An encoder's read head hangs under a circuit board and must hover 0.7 mm above a turning disc. This part holds the board at that height. Measured from the chamber's floor, with the cable side at 270°:

- Chamber: 95 mm across; three M3 threads, 6.5 deep, on an 88 circle at 90, 200 and 340°.
- Board: 94 across, underside at 6.5, with four 2.2 holes for M2 screws on an 88 circle at 45, 135, 225 and 315°.
- Inside: a fixed ring 81 across and 5.5 high.
- Wires come up through the floor on the cable side, within 15 mm of the centre line, and must pass freely.
- The M3 cap heads are 3 high and lie under the board.
- Copper on the board needs room round its supports.
- Made 1,500 times a year.

The reading gap hangs on one height, 6.5 mm from floor to board. All four supports are therefore parts of a single ring, faced together on the lathe, instead of four loose spacers.

The ring is turned from 6061-T6 tube, 94.8 outside, so it pilots itself in the chamber with 0.1 to spare each way. Its bore of 82 clears the ring inside.

Between the supports it is milled down to a base 3 mm thick. A cap head on that base ends at 6.0, half a millimetre under the board. Four posts, 12 mm wide, keep the full height and take the M2 threads. They touch the board only there, which leaves the rest free for copper.

On the cable side a 36 mm gap is cut right through the ring, so the wires rise straight from the floor and needn't be threaded through anything.

CAD program (CadQuery, mm):

```python
"""Encoder carrier. An open ring, piloted in the chamber, whose four posts set the reading gap."""

from math import cos, radians, sin
import cadquery as cq

LEAD_IN = 0.5
BEARING_W = 10
BEARING_Z = 41
BEARING_TOP = BEARING_Z + BEARING_W
FLOOR_Z = BEARING_TOP + 1  # the chamber's floor, on which the ring's own z = 0 lies
CHAMBER_D = 95
NUT_T = 4
HUB_SHOULDER_Z = BEARING_TOP + NUT_T + 0.3
DISC_T = 0.7
RING_FLANGE_T = 1
DISC_Z = HUB_SHOULDER_Z + RING_FLANGE_T
HEAD_SIZE = (4, 4, 0.8)
HEAD_GAP = 0.7
BOARD_Z = DISC_Z + DISC_T + HEAD_GAP + HEAD_SIZE[2]
CARRIER_OD, CARRIER_ID, CARRIER_BASE_T, CARRIER_GAP = CHAMBER_D - 0.2, 82, 3, 36
CARRIER_PCD, CARRIER_ANGLES = 88, (90, 200, 340)
POST_ANGLES, POST_W = (45, 135, 225, 315), 12
METRIC = {2: (0.4, 1.6, 2.4), 3: (0.5, 2.5, 3.4), 4: (0.7, 3.3, 4.5)}


def polar(r, angle):
    return r * cos(radians(angle)), r * sin(radians(angle))


def on_circle(d, angles):
    return [polar(d / 2, a) for a in angles]


CARRIER_SCREWS = on_circle(CARRIER_PCD, CARRIER_ANGLES)
BOARD_SCREWS = on_circle(CARRIER_PCD, POST_ANGLES)


def ring(outer_d, inner_d, height):
    return cq.Workplane("XY").circle(outer_d / 2).circle(inner_d / 2).extrude(height)


height = BOARD_Z - FLOOR_Z
carrier = (
    ring(CARRIER_OD, CARRIER_ID, height)
    .faces("<Z")
    .edges(cq.selectors.RadiusNthSelector(-1))
    .chamfer(LEAD_IN)
)

around_posts = (
    cq.Workplane("XY", origin=(0, 0, CARRIER_BASE_T))
    .circle(CHAMBER_D)
    .polarArray(CARRIER_PCD / 2, POST_ANGLES[0], 360, len(POST_ANGLES))
    .rect(POST_W, POST_W)
    .extrude(height)
)
gap = (
    cq.Workplane("XY")
    .center(0, -CHAMBER_D / 2)
    .rect(CARRIER_GAP, CHAMBER_D / 2)
    .extrude(height)
)
carrier = carrier.cut(around_posts).cut(gap)

carrier = (
    carrier.copyWorkplane(cq.Workplane("XY", origin=(0, 0, height)))
    .pushPoints(CARRIER_SCREWS)
    .hole(METRIC[3][2])
    .pushPoints(BOARD_SCREWS)
    .hole(2)
)

result = carrier
```
